Cameras and instruments of up to 6 kg bolt to the underside of this plate, which hangs below a quadcopter's battery bay. Measured from its centre in mm, four posts with M4 threads meet its top face at (±58, ±29), and the payload needs M3 threads at (±40, ±40) and 4 mm dowel holes at (±40, 0). The payload's base lies flat against the underside, so nothing may stand out there, and the bay is only 2 mm above the top face. The load is 59 N at rest and about 1,600 N in a hard touchdown, in outdoor air. Yearly need: 100.

Thread depth and touchdown load set the thickness. At 5 mm an M3 screw gets ten turns of thread, and the countersunk M4 heads sink below the face.

A touchdown puts 400 N on each corner. Post and payload screw are 18 mm apart across the plate, so 7.2 N m bends each 8 mm end strip: 7,200/(8 × 5²/6) = 216 MPa, if the payload's own base adds no stiffness. 6061-T6 yields at about 275 MPa, so it holds without a costlier alloy.

The plate is a 92 mm square with a 68 x 76 mm window, which removes metal that carries little. Four ears, 13 mm wide, reach out to the posts. The outline is laser cut; the threads and dowel holes are then drilled, tapped and reamed in a jig, because a laser edge is not accurate enough to locate a dowel.

CAD program (FreeCAD, mm):

```python
"""Payload plate."""

import FreeCAD as App
import Part
from FreeCAD import Vector

CLEAR = {2: 2.4, 2.5: 2.9, 3: 3.4, 4: 4.5}
PAYLOAD_PLATE, PAYLOAD_T, PAYLOAD_PITCH, PAYLOAD_DOWEL = 92, 5, 80, 4
PAYLOAD_FIXING = (116, 58)
PAYLOAD_EAR = 13
PAYLOAD_SINK = 9.2


def grid(pitch_x, pitch_y, y=0, x=0):
    """Four places on a rectangle."""
    return [(x + i * pitch_x / 2, y + j * pitch_y / 2) for i in (-1, 1) for j in (-1, 1)]


def rounded_plate(length, width, radius):
    """Centred plate with rounded corners, its top at z = 0."""
    box = Part.makeBox(length, width, PAYLOAD_T, Vector(-length / 2, -width / 2, -PAYLOAD_T))
    return box.makeFillet(radius, [e for e in box.Edges if e.BoundBox.ZLength > PAYLOAD_T / 2])


def ear_bar(y):
    """Round-ended bar across the plate, its top at z = 0."""
    x, r, z = PAYLOAD_FIXING[0] / 2, PAYLOAD_EAR / 2, -PAYLOAD_T
    wire = Part.Wire([
        Part.LineSegment(Vector(-x, y - r, z), Vector(x, y - r, z)).toShape(),
        Part.Arc(Vector(x, y - r, z), Vector(x + r, y, z), Vector(x, y + r, z)).toShape(),
        Part.LineSegment(Vector(x, y + r, z), Vector(-x, y + r, z)).toShape(),
        Part.Arc(Vector(-x, y + r, z), Vector(-x - r, y, z), Vector(-x, y - r, z)).toShape(),
    ])
    return Part.Face(wire).extrude(Vector(0, 0, PAYLOAD_T))


PAYLOAD_POSTS = grid(*PAYLOAD_FIXING)
PAYLOAD_SCREWS, PAYLOAD_DOWELS = grid(PAYLOAD_PITCH, PAYLOAD_PITCH), [(-PAYLOAD_PITCH / 2, 0), (PAYLOAD_PITCH / 2, 0)]

plate = rounded_plate(PAYLOAD_PLATE, PAYLOAD_PLATE, 6)
plate = plate.multiFuse([ear_bar(y) for y in (-PAYLOAD_FIXING[1] / 2, PAYLOAD_FIXING[1] / 2)]).removeSplitter()

# inner corners where the ears leave the plate
corners = [
    e for e in plate.Edges
    if e.BoundBox.ZLength > PAYLOAD_T / 2
    and abs(abs(e.CenterOfMass.x) - PAYLOAD_PLATE / 2) < 0.01
    and abs(e.CenterOfMass.y) < PAYLOAD_FIXING[1] / 2 + PAYLOAD_EAR / 2 + 0.01
]
plate = plate.makeFillet(3, corners)

plate = plate.cut(rounded_plate(PAYLOAD_PITCH - 12, PAYLOAD_PITCH - 4, 8))

holes = []
# payload face: 4 x M3 on an 80 square, and two reamed holes for its dowels
for x, y in PAYLOAD_SCREWS:
    holes.append(Part.makeCylinder(1.5, PAYLOAD_T, Vector(x, y, -PAYLOAD_T)))
for x, y in PAYLOAD_DOWELS:
    holes.append(Part.makeCylinder(PAYLOAD_DOWEL / 2, PAYLOAD_T, Vector(x, y, -PAYLOAD_T)))
# 90 degree countersinks, open at the underside
for x, y in PAYLOAD_POSTS:
    base = Vector(x, y, -PAYLOAD_T)
    hole = Part.makeCylinder(CLEAR[4] / 2, PAYLOAD_T, base)
    sink = Part.makeCone(PAYLOAD_SINK / 2, CLEAR[4] / 2, (PAYLOAD_SINK - CLEAR[4]) / 2, base)
    holes.append(hole.fuse(sink))

for hole in holes:
    plate = plate.cut(hole)

result = plate.removeSplitter()
Part.show(result)
```
